When our lifter is set down, it lands on the sheet-metal guard round its pinion. The force, up to 4.6 kN, comes up the guard's back wall and has to reach two arms. Datum: pinion axis, x forward, y across, z up.

The wall is 3 mm steel at x = -108 to -105 and 128 mm wide; its height can be cut to suit. The arms lie at y = 70 to 130 on both sides, with their undersides at z = 65. Each has two M5 threads from below, at x = -115 and -93, y = 100, in inserts whose heads stand 1 mm proud.

The pinion's teeth reach a radius of 96 mm. A cover begins at x = -126 and runs backwards. The guard comes off for service and is zinc plated. We need 20 a year.

The wall ends 64 mm from the middle and the inserts are at 100 mm, so the load has to cross 36 mm on each side. A flat bar on top of the wall does that: 240 x 40 x 8 mm, laser-cut from S235, welded to the guard and plated with it.

Half the load bends each end: 2,300 N x 36 mm = 82,800 N mm on 40 x 8² / 6 = 427 mm³, or 194 MPa against a yield of 235. At 6 mm it would be 345 MPa, and the bar would bend.

In x it reaches from -124 to -84. That leaves 2 mm to the cover behind. At the bar's lower edge, z = 56, the teeth reach x = -78, so 6 mm remain in front.

Four 5.5 mm holes take the M5 screws. They only hold the guard up; the landing force presses the bar against the inserts' heads.

The part in CadQuery (millimetres):

```python
"""Guard seat. The origin is the middle of the bar's underside, at x = -104, y = 0, z = 56 from the pinion axis; x is forward and z up."""

import cadquery as cq

CLEAR = {3: 3.4, 4: 4.5, 5: 5.5, 6: 6.6, 8: 9, 10: 11, 12: 13.5}
TWIN_Y = 100  # middle of each arm
SEAT, SEAT_SCREWS = (40, 240, 8), 11  # leads the weight from the guard's back wall into both arms when the lifter is set down
corner = 5

result = (
    cq.Workplane("XY")
    .box(*SEAT, centered=(True, True, False))
    .edges("|Z")
    .fillet(corner)
    .faces(">Z")
    .workplane(origin=(0, 0, SEAT[2]))
    .rarray(2 * SEAT_SCREWS, 2 * TWIN_Y, 2, 2)
    .hole(CLEAR[5])
)
```
